- Joins a drone motor's rotor cap to its two bearings and centres the propeller.
- Depths run downward from the propeller's seat on the cap.
- Propeller: 4 mm centre bore. Up to 9 mm is free above the seat.
- Cap: a 9 mm pocket down to 3.1, then a 6 mm bore down to 7.9. The shaft enters from above.
- Bearing inner rings, 6 mm bore: 7.9 to 12.9 and 20.5 to 25.5, with a loose spacer between.
- A retainer's pilot fills the lower ring from below, up to 24.7. Its M3 screw reaches up to 19.5 and clamps the inner rings against the cap.
- Loads: 80 N of lift from the cap, and 3 N m of tilting moment.
- Outdoors, in rain. 1,500 a year.

Lift tries to pull the cap off upward, so the shaft has a head: 9.08 mm across and 3 thick, seated in the cap's pocket. It also takes the pull of the end screw. A straight knurl of 36 grooves grips the pocket. The head lies 0.1 mm below the seat, so the propeller rests on the cap and not on the shaft.

Stainless 420 resists rain and can be hardened for the bearings. It is turned, knurled and tapped soft, then hardened and ground. The neck is 6.02 mm, a press fit in the cap, and the journal 5.99 mm, which slides through the inner rings.

The grinding relief under the head, at 5.6 mm, is the thinnest section that carries the tilting moment. Even with the whole 3 N m across it, the stress is 174 MPa.

The lower end stops 0.6 mm above the retainer's pilot, so the screw clamps the rings and never bottoms on the shaft. The screw reaches 4.6 mm into the shaft.

The part in CadQuery (millimetres):

```python
"""Shaft, upright, from its lower end at z = 0. The propeller's seat is at z = 24.1.

SHAFT_Z and the heights of the bearings, retainer and cap count from the motor's mounting face, 28 below that seat.
"""

import math
import cadquery as cq

MOTOR_H = 33.2
EDGE, LEAD_IN = 0.2, 0.3  # broken edges; chamfers that lead into fits
RUN_GAP = 0.5
FOOT_H = 3.5
RIM_H = 5.2
RIM_TOP = FOOT_H + RIM_H
BEARING_W = 5
LOWER_BEARING_Z, UPPER_BEARING_Z = 2.5, 15.1  # as far apart as the retainer and the propeller's screw holes in the cap allow
COLUMN_TOP = UPPER_BEARING_Z + BEARING_W
RETAINER_T = 2
RETAINER_PILOT_H = 0.8
CLAMP_GAP = 0.6  # pilot to shaft; 0.1 is left on the shortest stack, so the screw always clamps the inner rings
RETAINER_Z = LOWER_BEARING_Z - RETAINER_T
M3, M3_TAP_DRILL = 3, 2.5
DRILL_POINT = 118
RING_H = 10
RING_Z = RIM_TOP + RUN_GAP
CAP_Z = RING_Z + RING_H
PAD_TOP = 8.8
PILOT_D, COLLAR_D, COLLAR_SINK = 4, 9, 0.1
COLLAR_H, KNURL_PRESS = 3, 0.08  # knurled head that takes the cap's thrust and the end screw's tightening
KNURLS, KNURL_DEPTH = 36, 0.2  # straight knurl, which serrates the collar's rim
JOURNAL_D, NECK_D = 5.99, 6.02  # g6 in the bearings, pressed into the cap
RELIEF_D, RELIEF_W = 5.6, 0.8  # grinding relief
SHAFT_THREAD, SHAFT_DRILL = 5.5, 7  # M3 for the end screw
SHAFT_Z = RETAINER_Z + RETAINER_T + RETAINER_PILOT_H + CLAMP_GAP
SHAFT_L = MOTOR_H - SHAFT_Z
COLLAR_TOP = CAP_Z + PAD_TOP - COLLAR_SINK - SHAFT_Z
NECK_Z = COLUMN_TOP - SHAFT_Z


def tapped_hole(thread, drilled):
    """A blind M3 hole with its countersink and drill point, from z = 0 downward."""
    point = M3_TAP_DRILL / 2 / math.tan(math.radians(DRILL_POINT / 2))
    return (
        cq.Workplane("XZ")
        .polyline([(0, 0), (0, -drilled - point), (M3_TAP_DRILL / 2, -drilled), (M3_TAP_DRILL / 2, -thread),
                   (M3 / 2, -thread), (M3 / 2, -EDGE / 2), (M3 / 2 + EDGE / 2, 0)])
        .close()
        .revolve(360, (0, 0, 0), (0, 1, 0))
    )


head_r, head_z = (COLLAR_D + KNURL_PRESS) / 2, COLLAR_TOP - COLLAR_H
hole = tapped_hole(SHAFT_THREAD, SHAFT_DRILL)
knurls = (
    cq.Workplane("XY", origin=(0, 0, head_z))
    .polarArray(head_r, 0, 360, KNURLS)
    .polygon(4, 2 * KNURL_DEPTH)
    .extrude(COLLAR_H)
)
shaft = (
    cq.Workplane("XZ")
    .polyline([
        (0, 0), (JOURNAL_D / 2 - LEAD_IN, 0), (JOURNAL_D / 2, LEAD_IN),
        (JOURNAL_D / 2, NECK_Z), (NECK_D / 2, NECK_Z + LEAD_IN),
        (NECK_D / 2, head_z - RELIEF_W), (RELIEF_D / 2, head_z - RELIEF_W), (RELIEF_D / 2, head_z),
        (head_r - LEAD_IN, head_z), (head_r, head_z + LEAD_IN), (head_r, COLLAR_TOP),
        (PILOT_D / 2, COLLAR_TOP), (PILOT_D / 2, SHAFT_L - LEAD_IN), (PILOT_D / 2 - LEAD_IN, SHAFT_L), (0, SHAFT_L),
    ])
    .close()
    .revolve(360, (0, 0, 0), (0, 1, 0))
    .cut(knurls)
    .cut(hole.rotate((0, 0, 0), (1, 0, 0), 180))  # for the end screw
)

result = shaft
```
